In a hollow joint drive, a motor's magnet ring and a brake disc must turn with the reducer's input shaft, at up to 900 rpm and 0.65 N m. Measured outward from the shaft's end face, which is 26 mm across with six M3 threads on a 20 mm circle, the ring (bore 26 mm) lies from 2 to 20 mm and the disc's face at 28.5 mm; the disc has the same six holes. A 13 mm cable tube runs through the middle at another speed, the stator's windings leave 37 mm free across, and 60 drives are built a year.

The magnets run close to the stator, so the hub's main task is to keep them true to the shaft. I turn it from 6061. A rim 2 mm deep, bored to 26.03 mm, fits over the shaft's end and centres it. Next comes a shoulder 31 mm across, which stops the magnet ring 2 mm from the shaft's face. The seat behind it is 25.96 mm and leaves a thin gap for the bond.

The body runs on to 28.5 mm, where the brake disc lies against it. Six 3.2 mm holes go right through, so one set of long M3 screws clamps disc, hub and shaft together. The 14 mm bore clears the cable tube by 0.5 mm all round. Between bore and seat, the screw holes keep 1.4 mm of wall on each side, which is enough for 0.65 N m.

CAD program (build123d, mm):

```python
"""Rotor hub 17. The shaft's end face lies at z = -35.5, and outward from it is toward -z."""

import math
from collections import namedtuple
from build123d import *

Drive = namedtuple("Drive", "size ratio od flange pcd screws m body depth out end bore outd opcd outs ind ipcd im motor stack coil gap rotor rim can tube guide pin")
SIZE_17 = Drive(17, 120, 78, 7, 71, 8, 3, 64, 28.5, 20, 35.5, 14, 54, 40, 8, 26, 20, 3, 50, 14, 4, 35, 26, 1.6, 63, 12, 18, 4)
UP = (0, 0, 1)
DOWN = (0, 0, -1)


def spoke(r, angle, centre=(0, 0)):
    return centre[0] + r * math.cos(math.radians(angle)), centre[1] + r * math.sin(math.radians(angle))


def polar(d, count, start=0, centre=(0, 0)):
    return [spoke(d / 2, start + 360 * k / count, centre) for k in range(count)]


def level(points, z):
    return [(x, y, z) for x, y in points]


def closed(runs):
    """A face from arcs (start, middle, end) and points (point,), joined in turn by lines."""
    edges = []
    for run, after in zip(runs, runs[1:] + runs[:1]):
        if len(run) == 3:
            edges.append(Edge.make_three_point_arc(*run))
        if (after[0] - run[-1]).length > 1e-6:
            edges.append(Edge.make_line(run[-1], after[0]))
    face = Face(Wire(edges))
    return face if face.normal_at().Z > 0 else -face


def outline(*points, bevel=False):
    """A polygon; a third number rounds that corner, or chamfers it."""
    at, runs = [Vector(*p[:2]) for p in points], []
    for k, p in enumerate(points):
        a, b = (at[k - 1] - at[k]).normalized(), (at[(k + 1) % len(at)] - at[k]).normalized()
        half, r = math.acos(max(-1, min(1, a.dot(b)))) / 2, p[2] if len(p) > 2 else 0
        if not r:
            runs.append((at[k],))
        elif bevel:
            runs += [(at[k] + a * r,), (at[k] + b * r,)]
        else:
            runs.append((at[k] + a * r / math.tan(half), at[k] + (a + b).normalized() * (r / math.sin(half) - r), at[k] + b * r / math.tan(half)))
    return closed(runs)


def turned(*points, on=Plane.XY, mode=Mode.ADD, bevel=True):
    """Revolves the half section (radius, z, chamfer or round) about the plane's normal."""
    with BuildSketch(Plane(on.origin, on.x_dir, -on.y_dir)) as section:
        add(outline(*points, bevel=bevel))
    revolve(section.sketch, Axis(on.origin, on.z_dir), mode=mode)


def mouths(points, way):
    return Locations(*[Plane(p, z_dir=-Vector(way)).location for p in points])


def drill(points, d, depth, way=DOWN):
    with mouths(points, way):
        Cylinder(d / 2, depth, align=(Align.CENTER, Align.CENTER, Align.MAX), mode=Mode.SUBTRACT)


def can_end(j):
    return -j.end - 4 - j.stack - j.coil - 2.5


def input_bolts(j):
    return polar(j.ipcd, 6)


j = SIZE_17

end = can_end(j) - 4
with BuildPart() as hub:
    turned((j.ind / 2 + 0.015, 2 - j.end, 0.3), (j.ind / 2 + 2.5, 2 - j.end), (j.ind / 2 + 2.5, -j.end - 2), (j.rotor / 2 - 0.02, -j.end - 2), (j.rotor / 2 - 0.02, end, 0.3), (j.bore / 2, end), (j.bore / 2, -j.end), (j.ind / 2 + 0.015, -j.end))
    drill(level(input_bolts(j), end), j.im + 0.2, -j.end - end, UP)

result = hub.part
```
